The middle of a servo's case joins its top and bottom, and has to draw 2.1 W of lasting heat from the motor. From its lower face and the case centre, it is 20.6 mm tall and passes a 40.5 x 20.5 mm cut-out; it holds a 17 x 20 mm motor on x = 9.55, a sensor 17 mm wide over its ears on x = -10, and an 18 x 17.6 mm board centred on x = -8.6 with its top at z = 2.1. Four 2 mm screws run right through at (±17.7, ±7.7), two M1.6 screws enter 3.0 mm from the top at (-3.5, ±8.1), six spigots of the top part, each 2.4 mm long, reach 1.0 mm in and stand 1.4 mm inside the outline (at y = ±4 on both ends and x = -13.6 on both sides), the bottom cover's lips stand 1.12 mm inside the outline, and a grommet at the -x end needs a 1.2 mm wall with an opening 5.8 mm wide and 4.6 mm high from the lower face. It is the visible part, in blue, and 20,000 are needed yearly.

Nearly everything here runs straight from top to bottom, so an extrusion in 6063-T6 suits it: the alloy conducts heat well and anodises blue. Only the ends and the motor seat need milling.

The outline is 40.1 x 20.1 mm. A 17.1 mm seat holds the motor with 0.05 mm of radial clearance, except toward the +x end, where it is open over 11.2 mm. It leaves 1.5 mm of metal at the sides; a 1.2 mm wall parts it from the electronics bay. The holes for the long screws are 2.3 mm and open into the larger hollows, so the die needs no separate thin cores for them. Two ribs thicken the side walls for the M1.6 threads, tapped 4.0 mm deep.

At the lower end a rebate 2.1 mm deep takes the cover's lips and gives the board a ledge. The grommet's notch is milled from the same end. Beside it the rebate thins the wall to 1.0 mm, which misses the 1.2 mm that the grommet needs: it has 0.2 mm of play over the lowest 2.1 mm and is held by the full 1.2 mm wall only over the 2.5 mm above. The grommet's inner flange must be made 0.2 mm thicker toward the wall over those 2.1 mm, to fill the gap.

CAD program (CadQuery, mm):

```python
"""Sleeve."""

import math
import cadquery as cq

LENGTH, WIDTH, CORNER_R = 40.1, 20.1, 1.3
SLEEVE_H = 20.6
WALL = 1.2
RIM = 1.0  # wall beside a locating lip
CASE_SCREW_X, CASE_SCREW_Y = 17.7, 7.7
CASE_SCREWS = [(sx * CASE_SCREW_X, sy * CASE_SCREW_Y) for sx in (-1, 1) for sy in (-1, 1)]
CASE_HOLE_D = 2.3
TOP_SCREW_X, TOP_SCREW_Y = -3.5, 8.1
TOP_SCREWS = [(TOP_SCREW_X, sy * TOP_SCREW_Y) for sy in (-1, 1)]
SMALL_SCREW_D = 1.6
SMALL_PITCH = 0.35
# gears: module, teeth
MOTOR_PINION, FIRST_WHEEL = (0.3, 9), (0.3, 48)
THIRD_PINION, OUTPUT_WHEEL = (0.4, 13), (0.4, 42)


def centres(pinion, wheel):
    return pinion[0] * (pinion[1] + wheel[1]) / 2


OUTPUT_X = -10.0
MIDDLE_X = OUTPUT_X + centres(THIRD_PINION, OUTPUT_WHEEL)
MOTOR_X = MIDDLE_X + centres(MOTOR_PINION, FIRST_WHEEL)
MOTOR_PLAY, SEAT_WALL, GAP_W, PORT_R, PORT_SLIT, RIB_R, PROFILE_R = 0.1, 1.2, 11.2, 2.35, 1.5, 1.9, 0.4
REBATE_H, REBATE_R = 2.1, 1.6
TOP_THREAD_L, TOP_DRILL_L = 4.0, 5.2
MOTOR_D = 17.0
RELIEF_H = 4.6
RELIEF_NECK_W = 5.8


def slope(degrees):
    return math.tan(math.radians(degrees))


def drilled_hole(x, y, top, thread_d, thread_l, drill_d, drill_l):
    """A blind tapped hole, with the drill's point."""
    return (
        cq.Workplane("XZ")
        .polyline([
            (0, 0),
            (thread_d / 2, 0),
            (thread_d / 2, -thread_l),
            (drill_d / 2, -thread_l),
            (drill_d / 2, -drill_l),
            (0, -drill_l - drill_d / 2 / slope(59)),
        ])
        .close()
        .revolve(360, (0, 0), (0, 1))
        .translate((x, y, top))
    )


def sleeve_section(seat_d):
    """The extruded profile: electronics bay, motor seat, four screw ports and two ribs."""
    inner_x, inner_y = LENGTH / 2 - WALL, WIDTH / 2 - WALL
    slit_x = inner_x - PORT_SLIT / 2
    voids = (
        cq.Sketch()
        .push([((MOTOR_X - inner_x) / 2, 0)])
        .rect(inner_x + MOTOR_X, 2 * inner_y)
        .reset()
        .push([(MOTOR_X, 0)])
        .circle((MOTOR_D + MOTOR_PLAY) / 2 + SEAT_WALL, mode="s")
        .circle(seat_d / 2)
        .reset()
        .push([((MOTOR_X + inner_x) / 2, 0)])
        .rect(inner_x - MOTOR_X, GAP_W)
        .reset()
        .push(TOP_SCREWS)
        .circle(RIB_R, mode="s")
        .reset()
        .push(CASE_SCREWS[:2])
        .circle(PORT_R, mode="s")
        .reset()
        .push(CASE_SCREWS)
        .circle(CASE_HOLE_D / 2)
        .reset()
        .push([(-slit_x, 0), (slit_x, 0)])
        .rect(PORT_SLIT, 2 * CASE_SCREW_Y)
        .reset()
        .clean()
    )
    inside = cq.selectors.BoxSelector(
        (-inner_x + 0.1, -inner_y - 0.1, -1), (inner_x - 0.1, inner_y + 0.1, 1)
    )
    return (
        cq.Sketch()
        .rect(LENGTH, WIDTH)
        .vertices()
        .fillet(CORNER_R)
        .reset()
        .face(voids, mode="s")
        .clean()
        .vertices(inside)
        .fillet(PROFILE_R)
        .reset()
    )


section = sleeve_section(MOTOR_D + MOTOR_PLAY)
sleeve = cq.Workplane("XY").placeSketch(section).extrude(SLEEVE_H)

# rebate for the bottom cover's lips and the board, and the notch for the lead
rebate = (
    cq.Workplane("XY")
    .rect(LENGTH - 2 * RIM, WIDTH - 2 * RIM)
    .extrude(REBATE_H)
    .edges("|Z")
    .fillet(REBATE_R)
)
notch = (
    cq.Workplane("XY")
    .center(-LENGTH / 2, 0)
    .rect(4 * WALL, RELIEF_NECK_W)
    .extrude(RELIEF_H)
)
sleeve = sleeve.cut(rebate).cut(notch)

for x, y in TOP_SCREWS:
    sleeve = sleeve.cut(
        drilled_hole(x, y, SLEEVE_H, SMALL_SCREW_D, TOP_THREAD_L, SMALL_SCREW_D - SMALL_PITCH, TOP_DRILL_L)
    )

result = sleeve
```
